- Small stop for overhead electrical cabinets with hinged sheet fronts. 16 per machine, 400 a year, in two places.
- Under the cabinet roof (12 of them): stops the front and keeps its top from lifting. The front's top return is 2 thick, its upper side is 39 below the roof, and its rear edge ends 34 behind the cabinet's outer face. The roof's own front lip is 2 thick and hangs in front.
- On the inside of a front (4 of them): reaches past its edge and behind the neighbouring front, so that locking one holds both. The gap between fronts is 6; overlap at least 10.
- Only hand forces.
- They never come off. Dry hall, card dust.

With 400 a year in two places, one shape for both saves sorting. It is a 60 x 48 plate of 3 mm S235, laser-cut flat, then welded in and powder-coated with the sheet metal.

A notch in one corner, 26 x 11, does the work under the roof. The plate hangs 48 down, so the notch's upper edge is 37 below the roof, 2 above the front's return. The return slides in under it, and the plate catches a front that is lifted. Powder on the cabinet's floor, the front's bottom and top and the notch takes 4 x 0.08 = 0.3, and the folded heights of cabinet and front can each be 0.5 out. Of the gap of 2, 0.7 is left at worst. With a notch 9.5 deep the gap would be only 0.5, and at worst the return would stand 0.8 too high and strike the plate. The notch's end stands 34 behind the outer face, where the return's rear edge comes to rest. The plate's front edge is then 6 clear of the roof's lip.

Used as a tab, the plate is set 22 mm past the edge of its front. The gap takes 6, which leaves 16 behind the neighbour. The notch has no job there and does no harm, since 37 mm of the edge is still full width.

The part in CadQuery (millimetres):

```python
"""Front stop, as it hangs under the roof: x runs back from the front, y up.

The origin is the plate's middle, 24 below the roof and 38 behind the cabinet's outer face.
"""

import cadquery as cq

STOP_PLATE, STOP_NOTCH = (60, 48), (26, 11)

result = (
    cq.Workplane("XY")
    .rect(*STOP_PLATE)
    .extrude(3)
    .cut(
        cq.Workplane("XY", origin=(-STOP_PLATE[0] / 2, -STOP_PLATE[1] / 2, 0))
        .rect(*STOP_NOTCH, centered=False)
        .extrude(3)
    )  # the front shuts into this notch, which keeps it down
)
```
